- Needed: a carrier for a battery pouch between two circuit boards on an insect's back. Knocks on the upper board must not reach the pouch.
- Datum: x rearwards from the pack's front, y to the right of centre, z up from the lower board's top.
- Lower board: x 3 to 31.7, y ±7.3. Its parts stand between x = 13.2 and 24, and solder domes, 0.5 mm high, end at x = 8.1.
- Pouch: 20 × 11 × 3 mm, from x = 8.3, underside at z = 1.2. It slides in from the front and swells by a tenth with age.
- Upper board: x 12.6 to 30.2, y ±6.2, underside at z = 5.9. Leads or their solder project up to 0.3 mm below it at (14.2; 1.27 and 3.81), (28.6; −3.81, 1.27 and 3.81), (18.6; −1.5) and (26.2; −1.5).
- Knock: 10 N down at x = 4 or x = 39, y = 2.5, on the terminal blocks that jut from the upper board's front and rear. The front block comes down to z = 5.5.
- 20 a year.

A knock has to go from board to board past the pouch, so the part is a stiff frame round it, printed in rigid resin. It prints standing on its long right wall, so that bars and roof rise from the platform.

Two bars, 2.8 mm long and 1.2 mm high, stand clear of the lower board's parts. The right wall is 1.6 mm thick. On the left there is only a 0.8 mm post at the front. Between them the pouch has 0.2 mm each side. The window is 3.5 mm high, and a swollen pouch needs 3.3.

The roof is 0.6 mm thick. Another 0.6 mm above it forms the upper board's seat, with reliefs 2 mm wide round the leads, so solder never touches the pouch. Aprons reach forward to x = 7.5 above and below the pouch's front end.

The rear knock acts 12 mm beyond the wall and bends the roof with about 120 N mm. That is the weak spot, and it needs a test.

The part in build123d (millimetres):

```python
"""Cell cradle. Stands on the radio (the lower board) and carries the booster (the upper one), so that a knock on a terminal block goes round the pouch.
Its roof keeps the booster's solder joints from the pouch.
Here z = 0 lies 4.2 below the radio's top; x and y are the brief's"""

from build123d import *

PITCH = 2.54
RADIO_T = 1.2
BOOSTER_X = 12.6
BOOSTER_L = 17.6
BOOSTER_RIM = 1.6
BOOSTER_END = BOOSTER_X + BOOSTER_L
BOOSTER_IN = {name: (BOOSTER_END - BOOSTER_RIM, (k - 1.5) * PITCH) for k, name in enumerate("GND SPARE MINUS PLUS".split())}
BOOSTER_OUT = {name: (BOOSTER_X + BOOSTER_RIM, (k + 0.5) * PITCH) for k, name in enumerate("MINUS PLUS".split())}
RESISTOR_AT = (22.4, -1.5)
RESISTOR_PITCH = 3 * PITCH
RADIO_PAD = (3, 8, 3)
CELL_W = 11
CELL_T = 3
CRADLE_BARS, CRADLE_BAR, CRADLE_POST, CRADLE_WALL, CRADLE_OPEN_Y = (10.4, 24), (2.8, 1.2), (3.6, 0.8), 1.6, -3.5
CELL_ROOM, ROOF_T, RELIEF_DEPTH, RELIEF_D, APRON_X = 0.2, 0.6, 0.6, 2, 7.5
CELL_HEADROOM = 0.5  # over the pouch, which swells by a tenth as it ages
RADIO_Z = RADIO_PAD[2]
RADIO_TOP = RADIO_Z + RADIO_T
CELL_Z = RADIO_TOP + CRADLE_BAR[1]
ROOF_Z = CELL_Z + CELL_T + CELL_HEADROOM


def both_ends(at, pitch):
    return [(at[0] + end * pitch / 2, at[1]) for end in (-1, 1)]


(bar_l, bar_h), (post_l, post_w), (front, rear) = CRADLE_BAR, CRADLE_POST, CRADLE_BARS
inner = CELL_W / 2 + CELL_ROOM
left, right, end, top = -inner - post_w, inner + CRADLE_WALL, rear + bar_l, ROOF_Z + ROOF_T
with BuildPart() as cradle:
    with BuildSketch(Plane.XY.offset(RADIO_TOP)):  # two bars, between which the radio's parts stand
        for x, y in ((front, left), (rear, CRADLE_OPEN_Y)):
            with Locations((x, y)):
                Rectangle(bar_l, right - y, align=Align.MIN)
    extrude(amount=bar_h)
    with BuildSketch(Plane.XY.offset(CELL_Z)):  # a post on the left and a wall on the right
        with Locations((front, left)):
            Rectangle(post_l, post_w, align=Align.MIN)
        with Locations((front, inner)):
            Rectangle(end - front, CRADLE_WALL, align=Align.MIN)
    extrude(amount=ROOF_Z - CELL_Z)
    with BuildSketch(Plane.XY.offset(ROOF_Z)) as roof:
        Polygon((front, left), (front + post_l, left), (front + 2 * post_l, -CELL_W / 2), (BOOSTER_END, -CELL_W / 2), (BOOSTER_END, CELL_W / 2), (end, right), (front, right), align=None)
    extrude(amount=ROOF_T)
    for z in (CELL_Z - ROOF_T, ROOF_Z):  # aprons keep the radio's joints and the front block from the cell's end
        with Locations((APRON_X, 0, z)):
            Box(front - APRON_X, CELL_W, ROOF_T, align=(Align.MIN, Align.CENTER, Align.MIN))
    with BuildSketch(Plane.XY.offset(top)):  # the booster's seat, with room for its joints
        add(roof.sketch_local)
        Rectangle(BOOSTER_X, 2 * right, align=(Align.MIN, Align.CENTER), mode=Mode.SUBTRACT)
        for holes in (BOOSTER_IN, BOOSTER_OUT):
            with Locations((holes["PLUS"][0], holes["PLUS"][1] - PITCH / 2)):
                SlotCenterToCenter(PITCH, RELIEF_D, rotation=90, mode=Mode.SUBTRACT)
        with Locations(BOOSTER_IN["GND"], *both_ends(RESISTOR_AT, RESISTOR_PITCH)):
            Circle(RELIEF_D / 2, mode=Mode.SUBTRACT)
    extrude(amount=RELIEF_DEPTH)

result = cradle.part
```
